Cover for the lower side of an indoor robot. One shape must fit left and right, turned by 180°. x runs along the robot from its middle, y outward from its centreline, z up from the floor.

- Outer limit y = 270.
- Driven wheel: 125 mm, outer face at y = 238.5, axle at x = 34, or -34 on the other side.
- Casters swivel at x = ±305, y = 203. They sweep a radius of 103, up to z = 134.
- A scanner's round hood, radius 48, stands at x = -384, y = 229. The other end is free to x = 375.
- Hung by brackets at x = ±106 and ±194, each with two 3.2 mm rivets 20 apart. Each bracket hangs on a 7 mm shoulder screw in a slot, and can slide 1.2 mm either way along x.
- Foot held from below by 7 mm shoulder screws at x = ±130, y = 241.
- Steel backing at x = ±170, y = 259, for kicks.
- A light guide, 3 mm thick, lies along the top.
- 5 to 40 °C; 1,000 a year.

A 714 mm cover at 1,000 a year suits vacuum forming: ABS with a 2.7 mm wall, 3° of draft, and edges rounded by 9 mm below and 5 mm at the top.

A band from z = 143 to 175 clears the casters. Between them an apron, 356 mm wide, drops to z = 59, joined by arches of 62 mm radius. The face stands at y = 263, which puts the wall 1.3 mm in front of the backing.

The bottom flange would foul the wheel. A routed notch, 224 mm long, starts 5.5 mm outside the wheel's face. It is centred, so it suits the axle on either side.

The ends differ: x = -345 clears the hood, and x = 369 uses the room at the free end. Both are cut back at 45°.

ABS grows by about 0.2 mm over 130 mm in 20 °C. The foot's holes are 8 mm on 7 mm shoulders, so it can move. The rivet holes are countersunk at 120°, 6.7 mm wide, and the light guide lies flat over them. Standard countersunk blind rivets have 120° heads, which would bear on their rim alone in a screw's 90° countersink.

CAD program (build123d, mm):

```python
"""Side skirt, drawn with its face on y = 0 and y running inward: the brief's y is 263 less this y. x and z are the brief's."""

import math
from build123d import *

SIDES = (-1, 1)
CLEAR = {3: 3.4, 4: 4.5, 5: 5.5, 6: 6.6, 6.35: 6.5, 8: 9, 10: 10.5, 16: 16.3, 22: 22.3}  # 22.3 is the hole of IEC 60947-5-1
RIM_Z = 212
SKIRT_X = 419
SKIRT_WALL = 2.7
SKIRT_TOP, BAND_Z, APRON_Z = 175, 143, 59
SKIRT_DRAFT, SKIRT_SLOPE, SKIRT_EDGE, SKIRT_TOP_EDGE, APRON_CORNER = 3, 10, 9, 5, 16
SIDE_SKIRT = dict(ends=(-345, 369), apron=178, arch=62, depth=32)
WHEEL_NOTCH = (224, 13)
CAMERA_Y, CAMERA_Z, CAMERA_SINK, CAMERA_TOE, CAMERA_LEAN = 58, 116, 7, 20, 13
CAMERA_POCKET = (22, 88)
SKIRT_BRACKET_X = (-194, -106, 106, 194)
END_BRACKET_X = (-122, 122)
RIVET_X = 10
RIVET_Y = 13
SHOULDER_D, SKIRT_FLOAT = 7, 1  # the skirts hang on shoulder screws, and can grow by so much with heat
APRON_SCREW_Y = 22
END_LUG_Y = 60
SHEET = 2
BAY_X = (56, 358)
WELL_X = 170
APRON_REACH = SKIRT_X - APRON_SCREW_Y - BAY_X[1]
UNDER = (Align.CENTER, Align.CENTER, Align.MAX)
UP = (0, 0, 1)
DOWN = (0, 0, -1)
REAR = (1, 0, 0)


def tan(degrees):
    return math.tan(math.radians(degrees))


def facing(origin, normal, x_dir=None):
    """A plane through origin that looks along normal; its x is level."""
    return Plane(origin, x_dir=x_dir or (REAR if abs(normal[2]) == 1 else (-normal[1], normal[0], 0)), z_dir=normal)


def outline(plane, points, radius=0):
    with BuildSketch(plane) as sketch:
        with BuildLine():
            Polyline(*points, close=True)
        make_face()
        if radius:
            fillet(sketch.vertices(), radius)
    return sketch.sketch


def drill(plane, points, d, depth):
    with Locations(*[plane.location * Pos(*p) for p in points]):
        Cylinder(d / 2, depth, align=UNDER, mode=Mode.SUBTRACT)


def countersink(plane, points, d, depth):
    with Locations(*[plane.location * Pos(*p) for p in points]):
        CounterSinkHole(CLEAR[d] / 2, 1.12 * d, depth, 120)  # for the 120 degree head of a countersunk blind rivet


BRACKET_XS = (SKIRT_BRACKET_X, SKIRT_BRACKET_X, END_BRACKET_X, END_BRACKET_X)
APRON_XS = (WELL_X - SHEET / 2 - APRON_REACH,) * 2 + (END_LUG_Y,) * 2
RIVET_FACE = Plane((0, RIVET_Y, SKIRT_TOP + RIVET_Y * tan(SKIRT_SLOPE)), x_dir=REAR, z_dir=(0, -tan(SKIRT_SLOPE), 1))  # on a skirt's top, under its diffuser
APRON_FACE = facing((0, APRON_SCREW_Y, APRON_Z - SKIRT_WALL), DOWN)
CAMERA_POCKETS = [Pos(s * CAMERA_Y, CAMERA_SINK, CAMERA_Z) * Rot(0, 0, -s * CAMERA_TOE) * Rot(90, 0, 0) * Rot(0, 0, -s * CAMERA_LEAN) for s in (1, -1)]


def camera_pocket(inset):
    """The hollow in front of a camera, with its floor on z = -inset."""
    grow = inset * tan(45 - 30 / 2)
    with BuildPart() as pocket:
        with BuildSketch(Plane.XY.offset(-inset)):
            RectangleRounded(CAMERA_POCKET[0] + 2 * grow, CAMERA_POCKET[1] + 2 * grow, 10 + grow)
        extrude(amount=22, taper=-30)
        fillet(pocket.edges().group_by(Axis.Z)[0], 3 + inset)
    return pocket.part


def skirt_body(ends, apron, arch, depth, inset=0, cameras=False):
    """The solid whose skin lies inset under a skirt's outside: a band, and an apron between two wheel arches."""
    with BuildPart() as body:
        for y in (inset, depth):
            grow, top = y * tan(SKIRT_DRAFT) - inset, SKIRT_TOP + y * tan(SKIRT_SLOPE) - inset
            band, side, foot = BAND_Z - grow, apron + grow, APRON_Z - grow
            with BuildSketch(Plane.XZ.offset(-y)):
                with BuildLine():
                    lower = FilletPolyline((ends[0], band), (-side, band), (-side, foot), (side, foot), (side, band), (ends[1], band),
                                           radius=[arch - grow, APRON_CORNER + grow, APRON_CORNER + grow, arch - grow])
                    Polyline(lower @ 1, (ends[1], top), (ends[0], top), lower @ 0)
                make_face()
        loft(ruled=True)
        rim = body.faces().sort_by(Axis.Y)[0].edges()
        fillet([e for e in rim if e.center().Z < BAND_Z + SKIRT_EDGE], SKIRT_EDGE - inset)
        fillet(body.faces().sort_by(Axis.Y)[0].edges().sort_by(Axis.Z)[-1], SKIRT_TOP_EDGE - inset)
        if cameras:
            with Locations(*CAMERA_POCKETS):
                add(camera_pocket(inset), mode=Mode.SUBTRACT)
            fillet(body.edges(Select.NEW), 4.5 - inset)
    return body.part


def skirt_holes(sizes):
    """Where the rivets lie on RIVET_FACE, and the screws on APRON_FACE"""
    k = 0 if sizes == SIDE_SKIRT else 2
    return [(x + a * RIVET_X, 0) for x in BRACKET_XS[k] for a in SIDES], [(a * APRON_XS[k], 0) for a in SIDES]


def skirt(sizes, cameras=False):
    rivets, feet = skirt_holes(sizes)
    with BuildPart() as formed:
        add(skirt_body(**sizes, cameras=cameras))
        add(skirt_body(**{**sizes, "depth": sizes["depth"] + 1}, inset=SKIRT_WALL, cameras=cameras), mode=Mode.SUBTRACT)
        for end, inward in zip(sizes["ends"], (1, -1)):
            cut_back = [(end, SKIRT_WALL), (end + inward * 50, SKIRT_WALL + 50), (end, SKIRT_WALL + 50)]
            extrude(outline(Plane.XY, cut_back), amount=RIM_Z, dir=UP, mode=Mode.SUBTRACT)
        countersink(RIVET_FACE, rivets, 3, 2 * SKIRT_WALL)
        drill(APRON_FACE, feet, SHOULDER_D + SKIRT_FLOAT, 2 * SKIRT_WALL)
    return formed.part


with BuildPart() as side:
    add(skirt(SIDE_SKIRT))
    with Locations((0, SIDE_SKIRT["depth"], APRON_Z)):
        Box(WHEEL_NOTCH[0], 2 * WHEEL_NOTCH[1], 16, mode=Mode.SUBTRACT)

result = side.part
```
